Our condenser has six horizontal tube rows, 25.4 mm apart, one above the other. Each of these parts forms two neighbouring rows and joins them at the left. Refrigerant R134a condenses inside, and the circuit must bear 25 bar.

Datum: outer face of the left end plate.

- The right end plate's outer face is 126 mm to the right. Both plates have 6.32 mm seats.
- Between them are aluminium fins with 6.3 mm collars. The tube must press on the collars to pass its heat.
- At the right, some ends enter sockets of 6.44 mm bore and others receive a 4.8 mm line inside them. Each joint is brazed over 8 mm. Any end must suit either.
- The back of the cabinet's side grille, at its ribs, is 20.7 mm to the left of the datum.

There are three in each unit, so 4,500 a year.

Two rows from one tube need no joint at the left; separate bends there would add two brazed joints for each pair of rows. I use soft copper, which conducts well, brazes easily and can be expanded into the fins.

- **Tube:** drawn to 6.2 mm outside with a 0.72 mm wall, which passes the fin collars with 0.1 mm to spare. A hairpin bent from 6.35 mm tube can't be pushed through them. Once it is in the fins, both legs are expanded to 6.35 mm, ends included, and their wall thins to 0.7 mm. They are then 0.05 mm larger than the fin collars and 0.03 mm larger than the plate seats, so they grip both. The model shows the hairpin as bent, before expansion.
- **Ends:** once expanded, the outside clears the 6.44 mm sockets by 0.09 mm, and the 4.95 mm bore clears a 4.8 mm line by 0.15 mm. Both are narrow enough to draw in filler.
- **Pressure:** hoop stress in the expanded legs is 2.5 MPa × 4.95 / (2 × 0.7) = 9 MPa.
- **Bend:** the row pitch sets a 12.7 mm centreline radius, just over two diameters. It reaches 18 mm past the left plate, inside the 20.7 mm available.
- **Legs:** 138 mm straight. 2 mm stands out at the left before the bend, and 10 mm at the right for the 8 mm joint.

The model, in OpenSCAD:

```openscad
// Hairpin. +x is to the right and +z up. The origin is midway between the legs
// where the bend begins, 2 mm to the left of the left end plate's outer face.

$fn = 96;

TUBE_PITCH = 25.4;
SHROUD_W = 126;
HAIRPIN_L = SHROUD_W + 12;
HAIRPIN_TUBE = [6.2, 0.72];  // outside diameter and wall as bent; the legs are expanded to 6.35 in the fins

module tube_section(d, wall) {
    difference() {
        circle(d = d);
        circle(d = d - 2 * wall);
    }
}

// Two legs along +x, joined by a half-circle bend in the XZ plane.
module u_tube(leg, d, wall) {
    r = TUBE_PITCH / 2;
    union() {
        for (z = [-r, r])
            translate([0, 0, z])
                rotate([90, 0, 90])
                    linear_extrude(height = leg)
                        tube_section(d, wall);
        rotate([90, 0, 0])
            rotate([0, 0, 90])
                rotate_extrude(angle = 180)
                    translate([r, 0])
                        tube_section(d, wall);
    }
}

u_tube(HAIRPIN_L, HAIRPIN_TUBE[0], HAIRPIN_TUBE[1]);
```
